- Sits on a lantern's fixed post and catches the door's latch lever.
- Datum: the post's front face, on its centre line, at the height of the lever's pivot.
- Post: face 12.5 mm wide, 0.76 mm sheet, plain above and below.
- Lever: 9 mm wide, lying 0.7 to 2.6 mm in front of the face when shut. Its pivot is 13.3 mm to one side, on the door.
- The part must stop the door opening, stop the lever about 2.5° below level, and draw the door in as the lever is pressed down.
- Lifting the lever by less than a quarter turn must free the door.
- Load: 10 N outward at the lever.
- Outdoors, handled often; 400 a year.

One joggled strip does all three jobs. It is C260 brass, 10 x 1.9 mm, laser-cut, joggled and tumbled, and it leaves 1.25 mm of the post showing on each side.

The joggle lifts the tongue 3.2 mm, so the lever slides behind it with 0.6 mm to spare. Its 45° slope is placed to meet the lever's lower front edge at 2.5° below level. Pressed further, the lever wedges there and pulls the door shut.

The tongue ends 12 mm above the pivot, with corners of 2 mm radius. The lever passes the near corner at about 71° above level.

Two rivets, 15 and 33 mm below the pivot, hold the foot. At the upper hole 10 N gives 150 N·mm / 4.2 mm³ = 36 MPa.

The part in FreeCAD (millimetres):

```python
"""Keeper. About the lever's middle line; pressed just past level, the lever wedges on the slope and draws the door shut."""

from math import radians, tan
import FreeCAD as App
import Part
from FreeCAD import Vector

WIDTH = 178
FACE = 12.5
GAP = 0.8
RIVET_HOLE = 3.1
SIDE = WIDTH / 2
CORNER_X = SIDE - FACE / 2
DOOR_X = SIDE - FACE - GAP
STILE_X = DOOR_X - FACE / 2
STRIP = 1.9
LATCH_CORNER = 2
LEVER_W = 9
WAVE_GAP, KEEPER_RISE, KEEPER_ANGLE = 0.7, 3.2, 45
KEEPER_W, KEEPER_UP, KEEPER_DOWN, KEEPER_RIVET_Z = 10, 12, 38, [-15, -33]
LEVER_DROP = -2.5

a = radians(KEEPER_ANGLE)
drop = (CORNER_X + KEEPER_W / 2 - STILE_X) * tan(radians(LEVER_DROP))
knee = drop - LEVER_W / 2 - (WAVE_GAP + STRIP) / tan(a) - STRIP / 2 * tan(a / 2)
base, tongue = -STRIP / 2, -STRIP / 2 - KEEPER_RISE
top = knee + KEEPER_RISE / tan(a)

# Section of a bent strip about its middle line; the inside radius is one thickness.
half = STRIP / 2
miter = half * tan(a / 2)
knee_inside, knee_outside = (base - half, knee - miter), (base + half, knee + miter)
top_inside, top_outside = (tongue + half, top + miter), (tongue - half, top - miter)
points = [
    (base + half, -KEEPER_DOWN),
    knee_outside,
    top_inside,
    (tongue + half, KEEPER_UP),
    (tongue - half, KEEPER_UP),
    top_outside,
    knee_inside,
    (base - half, -KEEPER_DOWN),
]
section = Part.makePolygon([Vector(-KEEPER_W / 2, y, z) for y, z in points + points[:1]])
part = Part.Face(section).extrude(Vector(KEEPER_W, 0, 0))
for (y, z), radius in [
    (knee_inside, STRIP),
    (top_inside, STRIP),
    (knee_outside, 2 * STRIP),
    (top_outside, 2 * STRIP),
]:
    bend = min(part.Edges, key=lambda e: e.CenterOfMass.distanceToPoint(Vector(0, y, z)))
    part = part.makeFillet(radius, [bend])

corners = [
    e for e in part.Edges
    if abs(abs(e.CenterOfMass.x) - KEEPER_W / 2) < 1e-4
    and min(abs(e.CenterOfMass.z - KEEPER_UP), abs(e.CenterOfMass.z + KEEPER_DOWN)) < 1e-4
]
part = part.makeFillet(LATCH_CORNER, corners)

# Holes through everything, square to the plane.
rivets = [
    Part.makeCylinder(RIVET_HOLE / 2, 2 * KEEPER_W, Vector(0, -KEEPER_W, z), Vector(0, 1, 0))
    for z in KEEPER_RIVET_Z
]

result = part.cut(rivets)
Part.show(result)
```
